Just below the knee joint of an exoskeleton, two metal faces need covering: one outside, one toward the wearer. Each lies 2 mm below the joint's plates, and the covered leg should look flush with them.

- Both faces are 54 mm wide.
- Both have M3 threads at 18 mm either side of the middle, 86 and 104 mm below the knee axis.
- The joint's plates have a radius of 75 mm about that axis, and turn past the cover's upper edge.
- The outer face ends 110 mm below the axis. The inner one runs on to 145 mm, and holds the countersunk heads of four M5 screws from 112 mm down.
- Load: knocks and hands only.
- 200 a year, two for each leg.

Nothing here carries load, and the surface is flat, so the cover is cut from 2 mm ABS sheet with no further forming. The sheet's own thickness brings it flush with the plates.

The two faces share width and threads, which lets one outline fit both sides of both legs, though it is too short for the inner face. It is symmetrical about its middle, so there is no left or right to mix up.

The upper edge is an arc of 76.5 mm about the knee axis. That keeps an even 1.5 mm gap to the turning plates at every knee angle. A straight edge clear of the plates would leave open corners.

The lower edge is straight at 110 mm, where the outer face ends. On the inner face it stops just short of the M5 heads, and the last 35 mm stay bare, 2 mm lower than the cover. That misses the brief: the inner face needs a longer cover, with its lower edge at 145 mm and all else the same. It can lie over the M5 heads, which are countersunk, with thin double-sided tape to hold its lower end down. The outer face keeps the cover drawn here. Four 3.4 mm holes take M3 screws, and the two lower corners are rounded by 1 mm.

The model, in CadQuery:

```python
"""Knee cover. One on the outer face and one on the inner, flush with the joint's plates."""

import cadquery as cq

JOINT_R = 75
COVER_WALL = 2
NECK_W = 54
KNEE_COVER_END = -110
KNEE_COVER_SCREWS = [(x, y) for x in (-18, 18) for y in (-86, -104)]
CLEAR = {2.5: 2.9, 3: 3.4, 4: 4.5, 5: 5.5, 6: 6.6, 8: 9}  # ISO 273, medium

joint = cq.Workplane("XY").circle(JOINT_R + 1.5).extrude(COVER_WALL)
screws = (
    cq.Workplane("XY")
    .pushPoints(KNEE_COVER_SCREWS)
    .circle(CLEAR[3] / 2)
    .extrude(COVER_WALL)
)

result = (
    cq.Workplane("XY")
    .moveTo(0, KNEE_COVER_END / 2)
    .rect(NECK_W, abs(KNEE_COVER_END))
    .extrude(COVER_WALL)
    .faces("<Y")
    .edges("|Z")
    .fillet(1)
    .cut(joint)
    .cut(screws)
)
```
